This is the main frame member of a small quadcopter flown by video, and 20,000 are needed a year. From its centre, with x to the left and y to the tail, it carries four motors at (±43.5, ±33.7) mm, each 15.5 mm across, on four M2 screws on a 9 mm circle along x and y, with a 3 mm shaft clip that turns below the motor's foot; circuit boards on M2 screws 18.0 mm out on both axes; M2 standoffs at (±8, -30) and (0, 27); and a 2 mm locating peg at (0, 23.4). Each motor pulls up with 1.2 N, the propellers' wash should pass, a USB plug comes from below at (5.8, 0) and a button is pressed at (-3.4, -4), and the camera's lens, which reaches y -48.8, needs cover in crashes.

One flat plate can carry everything, so I rout it from 2 mm phenolic laminate, which doesn't screen the radio or short a wire. Each arm is a 5.5 mm beam at 45° and a 3.2 to 3.6 mm brace, with a window between them for the wash. The beam alone, with 1.2 N at the full 55 mm from the centre, would see 66 N mm over 3.7 mm³, or 18 MPa.

Round each motor the plate widens to a claw whose side edge lies 0.45 mm outside the bell, so that it takes side knocks before the bell does. A 4 mm hole clears the shaft's clip. At the nose two horns reach about 1.5 mm ahead of the lens. Two windows of 8 x 11.5 mm admit the USB plug and a fingertip tool for the button. Screw holes are 2.2 mm. The tightest window corner has a radius of 1.1 mm, which a 2 mm cutter can follow.

CAD program (CadQuery, mm):

```python
"""Bottom plate."""

import math
import cadquery as cq

M2_CLEAR = 2.2
BUTTON_H = 1.3
NUT_H = 1.6
WHEELBASE, TRACK = 110, 87
MOTOR_X, MOTOR_Y = TRACK / 2, math.sqrt(WHEELBASE**2 - TRACK**2) / 2
ROTORS = [("rear right", -1, 1, -1, 6), ("front right", -1, -1, 1, 128), ("front left", 1, -1, -1, 71), ("rear left", 1, 1, 1, 177)]
PLATE_T = 2.0
PLATE_Z = BUTTON_H
DECK_Z = PLATE_Z + PLATE_T
POST_X, POST_Y, TAIL_POST_Y = 8, -30, 27
POSTS = [(POST_X, POST_Y), (-POST_X, POST_Y), (0, TAIL_POST_Y)]
ARM = [(19.6, 6.6, 3), (39.3, 26.3, 6), (47, 26.8, 1), (47.3, 29.8, 1.5), (51.7, 30.6, 3)]
FRONT_CLAW = [(40.2, -37.4, 6), (40.5, -45.4, 0.8), (51.7, -43.2, 10)]
REAR_CLAW = [(51.7, 46, 10), (42.5, 49, 0.8), (41.5, 38.4, 6)]
ARM_WINDOW = [(37.3, 32.1, 1.1), (8.2, 15.9, 3.8), (13.8, 8.6, 3.8)]
CHIN = [(0, -47.6, 25), (9.6, -50.7, 1.2), (12.2, -21.8, 4)]
WAIST = (21.9, 0, 8)
TAIL = [(4.5, 18, 5.5), (4, 31, 3.5)]
MOTOR_RELIEF_D = 4
USB_WINDOW = (8, 11.5, 1.5)  # takes a micro-B plug's grip, and its twin bares the boot button; width, length, corner radius
FOOT_PCD = 9
BOARD_PITCH = 25.5
BOARD_TURN = 45
STACK_R = BOARD_PITCH / math.sqrt(2)
STACK = [(STACK_R, 0), (0, STACK_R), (-STACK_R, 0), (0, -STACK_R)]
GROMMET_FOOT = 2.7
SQUEEZE = 0.25
FLIGHT_Z = DECK_Z + NUT_H + GROMMET_FOOT - SQUEEZE
USB_AT = (4.1, -4.1, 45)
PEG_Y = 3.6


def polar(r, degrees):
    return r * math.cos(math.radians(degrees)), r * math.sin(math.radians(degrees))


def both_sides(half):
    """The corners of a whole outline from those of its left half."""
    return half + [(-x, y, r) for x, y, r in reversed(half) if x]


def rounded(corners):
    """A closed outline from corners (x, y, radius): straight lines and tangent arcs."""
    spots, runs = [cq.Vector(x, y) for x, y, _ in corners], []
    for k, (spot, (_, _, r)) in enumerate(zip(spots, corners)):
        back, on = (spots[k - 1] - spot).normalized(), (spots[(k + 1) % len(spots)] - spot).normalized()
        half = back.getAngle(on) / 2
        reach = r / math.tan(half)
        run = (spot + back * reach, spot + (back + on).normalized() * (r / math.sin(half) - r), spot + on * reach)
        runs.append([(p.x, p.y) for p in run])
    outline = cq.Workplane("XY").moveTo(*runs[-1][2])
    for start, middle, end in runs:
        outline = outline.lineTo(*start).threePointArc(middle, end)
    return outline.close()


def motor_places():
    return [(side * MOTOR_X, end * MOTOR_Y) for _, side, end, _, _ in ROTORS]


def foot_holes():
    return [(x + dx, y + dy) for x, y in motor_places() for dx, dy in (polar(FOOT_PCD / 2, a) for a in range(0, 360, 90))]


FLIGHT_BOARD = cq.Location((0, 0, FLIGHT_Z), (0, 0, 1), BOARD_TURN)
USB_X = (FLIGHT_BOARD * cq.Location((*USB_AT[:2], 0))).toTuple()[0][0]

front_arm = [(x, -y, r) for x, y, r in reversed(ARM)]
plate = rounded(both_sides(CHIN + FRONT_CLAW + front_arm + [WAIST] + ARM + REAR_CLAW + TAIL)).extrude(PLATE_T)
for _, side, end, _, _ in ROTORS:
    plate = plate.cut(rounded([(side * x, end * y, r) for x, y, r in ARM_WINDOW]).extrude(PLATE_T))

usb_width, usb_length, usb_corner = USB_WINDOW
usb_window = cq.Workplane("XY").rect(usb_width, usb_length).extrude(PLATE_T).edges("|Z").fillet(usb_corner)
for x in (USB_X, -USB_X):
    plate = plate.cut(usb_window.translate((x, 0, 0)))

plate = (
    plate.faces(">Z").workplane(origin=(0, 0, PLATE_T))
    .pushPoints(motor_places())
    .hole(MOTOR_RELIEF_D)
    .faces(">Z").workplane(origin=(0, 0, PLATE_T))
    .pushPoints([*foot_holes(), *STACK, *POSTS, (0, TAIL_POST_Y - PEG_Y)])
    .hole(M2_CLEAR)
)

result = plate
```
